Inside a putty-spraying robot, a high-pressure hose hangs in a loop beside a lifting column. This bracket holds the fixed end of that loop.

Datum: the column's flat face, at the height of the hose fitting's seat and level with its axis.

- The fitting is a bulkhead elbow with an M24 × 1.5 stud, pointing down, its axis 45 mm out from the face. Its lock nut is 32 mm across flats and 9 mm high, and is tightened from below.
- The column has two M5 threads, 75 mm below the datum, 14 and 38 mm to one side of the axis.
- The hanging hose weighs about 20 N; allow 100 N for jerks.
- Damp air and putty splashes.
- One for each robot, 100 robots a year.

The brief asks for a small shelf on a wall, so the part is one bend: a 3 mm S235 angle, laser cut, folded and coated against damp.

The shelf reaches 70 mm out and has a 24.5 mm hole for the stud. That leaves 25 mm from the hole's centre to the free edges, more than the 18.5 mm to the nut's corners, so the nut seats fully. On the column's side the nut keeps about 23 mm from the upright leg, which gives a spanner room.

The leg is 90 mm high and reaches past the two threads. The whole bracket is 75 mm wide, enough to span from the fitting to the farther screw. At the bend, 100 N × 42 mm over 75 × 3² / 6 gives 37 MPa, so no rib is needed.

The part in build123d (millimetres):

```python
"""Hose bracket. Holds the elbow at the fixed end of the putty hose's loop, from the column's face.

The origin is the robot's, on the ground: the brief's datum lies at (0, 70, 1340), with x out from the face and z up.
"""

from types import SimpleNamespace as Sizes
from build123d import *

CLEAR = {3: 3.4, 4: 4.5, 5: 5.5, 6: 6.6, 8: 9, 10: 11}  # ISO 273, medium
COLUMN_X = -120
OUTER = Sizes(x0=-100, x1=120, y0=-120, y1=140, z0=510, z1=1382, rails=None, guides="Y")
PUTTY_LOOP = Sizes(x=45, y=-200, bend=135, bend_z=720, top=1690)  # 1/2 inch hose to EN 857 2SC bends to 130; at full lift 45 of it hang straight under the ferrule
HOSE_BRACKET = Sizes(y0=20, y1=95, z0=1250, z1=1340, t=3, reach=70, screw_ys=(32, 56), screw_z=1265)
UNION = Sizes(thread=24, pitch=1.5, hole=24.5, bore=12, stud=40, axis=20, reach=43, nut=30, nut_h=20, grip=12, lock=32, lock_h=9)  # ISO 8434-1 16S
DOWN = (Align.CENTER, Align.CENTER, Align.MAX)
X, Y, Z = Vector(1, 0, 0), Vector(0, 1, 0), Vector(0, 0, 1)


def frame(origin, x, z):
    return Location(Plane(origin=origin, x_dir=x, z_dir=z))


def bore(places, d, depth):
    """A hole downward from each place. Tapped holes have the thread's major diameter."""
    with Locations(*places):
        Cylinder(d / 2, depth, align=DOWN, mode=Mode.SUBTRACT)


def folded(plane, t, *corners):
    """The section of a bent sheet, t thick to the left of the corners (u, v) or (u, v, inside radius); the radius is t unless given."""
    line = [Vector(c[0], c[1]) for c in corners]
    lefts = [Z.cross(q - p).normalized() for p, q in zip(line, line[1:])]
    other = [p + (a + b) * (t / (1 + a.dot(b))) for p, a, b in zip(line, [lefts[0], *lefts], [*lefts, lefts[-1]])]
    with BuildSketch(plane) as section:
        Polygon(*[(p.X, p.Y) for p in line + other[::-1]], align=None)
        for k in range(1, len(line) - 1):
            r = corners[k][2] if len(corners[k]) > 2 else t
            outside, inside = (line[k], other[k]) if lefts[k - 1].cross(lefts[k]).Z > 0 else (other[k], line[k])
            fillet(section.vertices().sort_by_distance(outside)[0], r + t)
            fillet(section.vertices().sort_by_distance(inside)[0], r)
    return section.sketch


def hose_bracket_screws(off):
    return [frame((COLUMN_X + OUTER.x1 + off, y, HOSE_BRACKET.screw_z), Y, X) for y in HOSE_BRACKET.screw_ys]


FIXED_ELBOW_AT = Pos(PUTTY_LOOP.x, PUTTY_LOOP.y + 2 * PUTTY_LOOP.bend, HOSE_BRACKET.z1)

b, x = HOSE_BRACKET, COLUMN_X + OUTER.x1
with BuildPart() as bracket:
    extrude(folded(Plane.XZ.offset(-b.y0), b.t, (x + b.reach, b.z1), (x, b.z1), (x, b.z0)), amount=b.y1 - b.y0, dir=Y)
    bore([FIXED_ELBOW_AT], UNION.hole, b.t)
    bore(hose_bracket_screws(b.t), CLEAR[5], b.t)

result = bracket.part
```
